- Casing for one plate of a weight stack. It is filled with 4.7 kg of concrete, about 2.05 litres, then plugged.
- Datum: the middle of its underside.
- Plates lie on each other at a pitch of 42 mm.
- Two 25 mm guide rods pass through, 65 mm to each side. A 25 mm stem hangs from the top of the stack through the middle and must stay within 1 mm of it.
- A 10 mm selector pin enters from behind, square to the line of the rods, 7 mm above the datum. It passes through the stem and lifts this plate and all above it, up to 480 N.
- Plates slide on the rods and land on each other daily, in damp air.
- Nine per machine, 18,000 a year.

A hollow body with three through-bores, at 18,000 a year, suits blow moulding in HDPE. It is tough, slides on the rods and keeps damp off the concrete. The wall is 2 mm.

The plate is 172 x 380 mm, with its corners cut off by 42 mm, which gives the volume at 42 mm height. The sides taper by 4 mm from a ridge at mid-height, where the mould parts. The bores narrow to a waist there for the same reason: 26.5 mm for the rods and 27 mm for the stem, which holds it within 1 mm.

A channel 16 mm wide and high crosses the underside for the pin. It leaves 4 mm above the pin, because thickness errors add up: nine plates that are each 0.4 mm too thick raise the stem, and the pin in the lowest plate, by 3.6 mm.

Ten shallow dents in the top key the concrete. It is poured through a 24 mm neck at one end, clear of the faces that stack.

The part in CadQuery (millimetres):

```python
"""Weight shell."""

from math import radians, sqrt, tan
import cadquery as cq

SIDES = (-1, 1)
ROD_Y = 65
PITCH = 42
WEIGHT_L, WEIGHT_W, WEIGHT_CUT, WEIGHT_TAPER, WEIGHT_R = 380, 172, 42, 4, 3
WEIGHT_CUT = 42
TOP_WEIGHT_L = 274
TOP_WEIGHT_W = 90
TOP_WEIGHT_H = 76
TOP_WEIGHT_TAPER = (14, 6)
SHELL, GUIDE_BORE, STEM_BORE, TOP_BORE, BORE_DRAFT = 2, 26.5, 27, 26, 2  # the waists of the bores centre the stem
TOP_MOUTH = 38
CHANNEL = 16
TOP_CHANNEL = 11  # keeps the stem from turning
DENTS = [(42 * i, y * j) for i in SIDES for j in SIDES for y in (70, 138)] + [(0, 150 * j) for j in SIDES]
NECK_D = 24
NECK_L = 7


def turned(workplane, profile):
    """A closed (radius, height) profile, revolved about the workplane's own y axis."""
    return workplane.polyline(profile).close().revolve(360, (0, 0, 0), (0, 1, 0))


def section(w, l, cut, z):
    """A rectangle with chamfered corners, at height z."""
    x, y = w / 2, l / 2
    points = [
        (x, y - cut), (x - cut, y), (cut - x, y), (-x, y - cut),
        (-x, cut - y), (cut - x, -y), (x - cut, -y), (x, cut - y),
    ]
    return cq.Wire.makePolygon([cq.Vector(px, py, z) for px, py in points], close=True)


def weight(top, inset):
    """The outside of a weight, or with an inset the room in its shell."""
    w, l, h, cut, (dx, dy) = (TOP_WEIGHT_W, TOP_WEIGHT_L, TOP_WEIGHT_H, 4, TOP_WEIGHT_TAPER) if top else (WEIGHT_W, WEIGHT_L, PITCH, WEIGHT_CUT, (WEIGHT_TAPER,) * 2)
    bore, mouth, channel = (TOP_BORE, TOP_MOUTH, TOP_CHANNEL) if top else (STEM_BORE, STEM_BORE, CHANNEL)
    slope = h / 2 * tan(radians(BORE_DRAFT))
    sections = [
        section(w - 2 * (k * dx + inset), l - 2 * (k * dy + inset), cut - 0.6 * (inset if top else k * dx + inset), z)
        for z, k in ((inset, 1 - 2 * inset / h), (h / 2, 0), (h - inset, 1 - 2 * inset / h))
    ]
    body = cq.Workplane(obj=cq.Solid.makeLoft(sections, True))
    for y, d, above in (-ROD_Y, GUIDE_BORE, GUIDE_BORE), (0, bore, mouth), (ROD_Y, GUIDE_BORE, GUIDE_BORE):
        r = d / 2 + inset
        body = body.cut(turned(
            cq.Workplane("XZ", origin=(0, y, 0)),
            [(0, 0), (r + slope, 0), (r, h / 2), (above / 2 + inset + slope, h), (0, h)],
        ))
    body = body.faces("<Z or >Z").edges().fillet(WEIGHT_R - inset)

    # channel for the stem's cross pin, or for the selector pin
    a, r, low = channel / 2 + inset, WEIGHT_R - inset, inset - 0.2
    m = r * (1 - sqrt(0.5))
    body = body.cut(
        cq.Workplane("XZ" if top else "YZ")
        .moveTo(a, low + r)
        .lineTo(a, channel / 2)
        .threePointArc((0, channel / 2 + a), (-a, channel / 2))
        .lineTo(-a, low + r)
        .threePointArc((-a - m, low + m), (-a - r, low))
        .lineTo(a + r, low)
        .threePointArc((a + m, low + m), (a, low + r))
        .close()
        .extrude(ROD_Y if top else w, both=True)
    )
    if not top:
        # they key the fill
        body = body.cut(
            cq.Workplane(origin=(0, 0, h + 7)).pushPoints(DENTS).sphere(10 + inset, direct=(0, 1, 0))
        )
    r, z = NECK_D / 2 - inset, -NECK_L + 2 - 0.4 * inset
    return body.union(turned(neck(top), [(0, 0), (r, 0), (r, z), (r + 5, z - 5), (r + 5, z - 10), (0, z - 10)]))


def neck(top):
    """The mouth of a weight's filling neck."""
    l, h = (TOP_WEIGHT_L, TOP_WEIGHT_H) if top else (WEIGHT_L, PITCH)
    return cq.Workplane("XY", origin=(0, l / 2 + NECK_L, h / 2))


top = False

result = weight(top, 0).cut(weight(top, SHELL))
```
